- Purpose: connect a removable steel cover to the earthed box each time it is closed, without a wire that testers must unplug.
- Place: under the box's floor. Depths count back from the cover's front face, and heights from a level 1.5 below the closed cover's underside.
- The floor's underside is at height 6. Two 3 mm rivets hold the part there, 37 and 45 deep. The box is painted before they are set.
- The cover's bottom flange has a bare patch on its top face, at height 3. The flange reaches 12 deep and slides in from the front, edge first.
- The floor's front edge is 7.5 deep; the cover's front wall ends 1.5 deep.
- It must press on the patch after many openings, outdoors in rain.
- 4,000 are needed a year.

This is a leaf of 0.5 mm stainless spring steel, 12 mm wide, blanked from strip and formed on a multi-slide. Stainless needs no coating, which would insulate the contact. The floor's paint would insulate it too: on that paint the leaf's rear would have no sure contact with the earthed box. So the floor's designer is asked to mask its underside before painting where the rear lies, 12 mm wide and from 32 to 50 deep.

The rear lies flat under the floor, where two 3.1 mm holes take the rivets; two of them stop the leaf from turning. From 32 deep it slopes down to a rounded hump about 10 deep, over the flange's patch. Its front end turns up ahead of the floor, so the incoming flange slides under it instead of catching. The bends have an inside radius of 2 mm, four thicknesses, to avoid cracks.

The shape is drawn free, before the closed cover bends it up. The pressure has to come from that bending. Over its 22 mm length each millimetre gives 190,000 x 12 x 0.5³/(4 x 22³) = 6.7 N, at 3 x 190,000 x 0.5/(2 x 22²) = 290 MPa, which spring steel takes easily. A leaf whose free hump just touched the flange would press with no force at all. So the free hump stands 1.5 mm lower than the patch, at height 1.5. That gives 1.5 x 6.7 = 10 N at 1.5 x 290 = 435 MPa, and the front end, about 6 high, still lets the flange in under it.

The model, in OpenSCAD:

```openscad
// Earth spring. Lies under the bottom wall and presses on a bare patch of the lower cover's flange.
// Drawn upside down: z counts down from the bottom wall's underside, and x is the depth from the cover's front face.
// Drawn free: the closed cover's flange bends it up.

$fn = 96;

T = 1.5;  // 16 gauge sheet
SILL = 1.5;  // underside of the lower cover
FLOOR = 6;  // underside of the bottom wall
EARTH_W = 12;
EARTH_HUMP = 9;
EARTH_DROP = 1.5;  // from the flange's top down to the free hump
EARTH_KNEE = 32;
EARTH_RIVETS = [37, 45];
RIVET_HOLE = 3.1;
SPRING_T = 0.5;
BEND_STEPS = 16;
eps = 0.01;

function toward(point, length, angle) = point + length * [cos(angle), sin(angle)];

function heading(a, b) = atan2(b[1] - a[1], b[0] - a[0]);

function turn(a, p, b) = atan2(cross(p - a, b - p), (p - a) * (b - p));

// Centre of the bend of radius r that rounds the corner p
function bend_centre(a, p, b, r) =
    let (h = heading(a, p), w = turn(a, p, b))
    toward(toward(p, -r * tan(abs(w) / 2), h), sign(w) * r, h + 90);

// Line at a distance s to the left of the rounded centre line
function side(points, s, r) =
    let (n = len(points))
    [
        toward(points[0], s, heading(points[0], points[1]) + 90),
        for (i = [1 : n - 2])
            let (
                a = points[i - 1], p = points[i], b = points[i + 1],
                h = heading(a, p), w = turn(a, p, b),
                c = bend_centre(a, p, b, r)
            )
            for (k = [0 : BEND_STEPS])
                toward(c, s - sign(w) * r, h + w * k / BEND_STEPS + 90),
        toward(points[n - 1], s, heading(points[n - 2], points[n - 1]) + 90)
    ];

// Sheet bent along a centre line in XZ, centred on y.
module strip(points, width, t, r) {
    left = side(points, t / 2, r + t / 2);
    right = side(points, -t / 2, r + t / 2);
    rotate([90, 0, 0])
        linear_extrude(width, center = true)
            polygon(concat(left, [for (i = [len(right) - 1 : -1 : 0]) right[i]]));
}

module pin(places, d, low, high) {
    for (p = places)
        translate([p[0], p[1], low])
            cylinder(d = d, h = high - low);
}

knee = [EARTH_KNEE, SPRING_T / 2];
hump = [EARTH_HUMP, FLOOR - SILL - T + EARTH_DROP - 0.1];  // the rounded outer face stands 0.1 beyond this corner of the centre line

difference() {
    strip([[EARTH_RIVETS[1] + 5, SPRING_T / 2], knee, hump, toward(hump, 7, 220)],
          EARTH_W, SPRING_T, 4 * SPRING_T);
    pin([for (x = EARTH_RIVETS) [x, 0]], RIVET_HOLE, -eps, SPRING_T + eps);
}
```
